Each rotor of a toy quadcopter is driven through one reduction, and this is its large wheel. It must come off again, because the motor sits partly above it.

Heights in millimetres from the retaining clip's upper face:

- Pinion: brass, 9 teeth, module 0.4, 20°, profile shift +0.4, from −0.65 to 2.85; centres 13 apart; reduction about 6.2:1.
- Shaft: Ø1.96 with a flat 0.7 from its axis.
- Clip below: Ø4.
- Above: nylon washer Ø5 × 0.3, then a bush face at 3.35; leave at least 0.2 of float.
- Motor face at 3.45; floor ribs at −0.75.
- Torque up to 10 mN·m at the shaft, 6,300 rpm, dry.
- Rotor lift of 0.6 N passes up through the hub.
- 400,000 a year.

Centres of 13 mm at module 0.4 make 65 teeth in all, so this wheel has 56 and the ratio is 6.2. A profile shift of −0.4 balances the pinion's +0.4 and keeps the centres.

The tooth force is only 10 / 11.2 = 0.9 N. Acetal carries that and runs dry on brass. Moulding gives teeth, hub and bore in one shot.

The teeth are 2.2 mm wide and stay within the pinion's length through the float. Between rim and hub the web is 1 mm thick with six Ø4.2 holes, which saves mass.

The hub is 2.8 mm high. With the washer it leaves 0.25 mm to the bush. Its Ø6.4 foot rests on the clip. The bore is 2.00 mm with a matching flat, so the wheel slides on by hand and the flat takes the torque. A small flare at the top helps it onto the shaft.

The part in CadQuery (millimetres):

```python
"""Main gear. It slides on the shaft's flat and is kept by a clip, so that it and the motor over it can be changed."""

import math
import cadquery as cq

MODULE = 0.4
GEAR_TEETH = 56
SHIFT = 0.4
BACKLASH = 0.04
GEAR_HUB = (4.6, 2.8)
GEAR_FACE = (0.15, 2.35)
GEAR_RIM = 9.2
GEAR_FOOT = 6.4
GEAR_PLAY = 0.04
SHAFT_D = 1.96
SHAFT_FLAT = 0.7


def lean(height, draft):
    return abs(height) * math.tan(math.radians(draft))


def polar(radius, angle):
    return radius * math.cos(math.radians(angle)), radius * math.sin(math.radians(angle))


def pin(z0, z1, d, draft):
    """A round core pin that narrows from z0 to z1."""
    cone = cq.Solid.makeCone(
        d / 2,
        d / 2 - lean(z1 - z0, draft),
        abs(z1 - z0),
        cq.Vector(0, 0, z0),
        cq.Vector(0, 0, 1 if z1 > z0 else -1),
    )
    return cq.Workplane(obj=cone)


def gear_outline(plane, teeth, shift):
    """Involute teeth of 20 degrees, the first on +x; each flank is one arc."""
    pitch = MODULE * teeth / 2
    base = pitch * math.cos(math.radians(20))
    root = pitch + MODULE * (shift - 1.25)
    tip = pitch + MODULE * (shift + 1)
    thickness = MODULE * (math.pi / 2 + 2 * shift * math.tan(math.radians(20))) - BACKLASH

    def involute(r):
        a = math.acos(min(base / r, 1))
        return math.tan(a) - a

    def half(r):
        return math.degrees(thickness / (2 * pitch) + involute(pitch) - involute(r))

    middle = (root + tip) / 2
    outline = plane.moveTo(*polar(root, -half(root)))
    for k in range(teeth):
        at = 360 * k / teeth
        outline = (
            outline.threePointArc(polar(middle, at - half(middle)), polar(tip, at - half(tip)))
            .lineTo(*polar(tip, at + half(tip)))
            .threePointArc(polar(middle, at + half(middle)), polar(root, at + half(root)))
        )
        if k < teeth - 1:
            outline = outline.lineTo(*polar(root, at + 360 / teeth - half(root)))
    return outline.close()


def shaft_flat(z0, z1, play=0):
    """What the flat takes off the shaft."""
    x0 = SHAFT_FLAT + play / 2
    return (
        cq.Workplane("XY")
        .box(SHAFT_D - x0, 2 * SHAFT_D, z1 - z0, centered=(False, True, False))
        .translate((x0, 0, z0))
    )


low, high = GEAR_FACE
hub_d, hub_top = GEAR_HUB

bore = (
    cq.Workplane("XY")
    .circle((SHAFT_D + GEAR_PLAY) / 2)
    .extrude(hub_top)
    .cut(shaft_flat(0, hub_top, GEAR_PLAY))
)
lead_in = pin(hub_top, hub_top - 0.3, SHAFT_D + 0.5, 45).cut(shaft_flat(0, hub_top, 0.5))
holes = cq.Workplane("XY").polarArray(6.3, 30, 360, 6).circle(2.1).extrude(hub_top)

result = (
    gear_outline(cq.Workplane("XY", origin=(0, 0, low)), GEAR_TEETH, -SHIFT)
    .extrude(high - low)
    .cut(pin(low, low + 0.6, 2 * GEAR_RIM, 20))
    .cut(pin(high, high - 0.6, 2 * GEAR_RIM, 20))
    .union(cq.Workplane("XY").circle(hub_d / 2).extrude(hub_top))
    .union(cq.Workplane("XY").circle(GEAR_FOOT / 2).extrude(low + 0.7))
    .cut(bore)
    .cut(lead_in)
    .cut(holes)
)
```
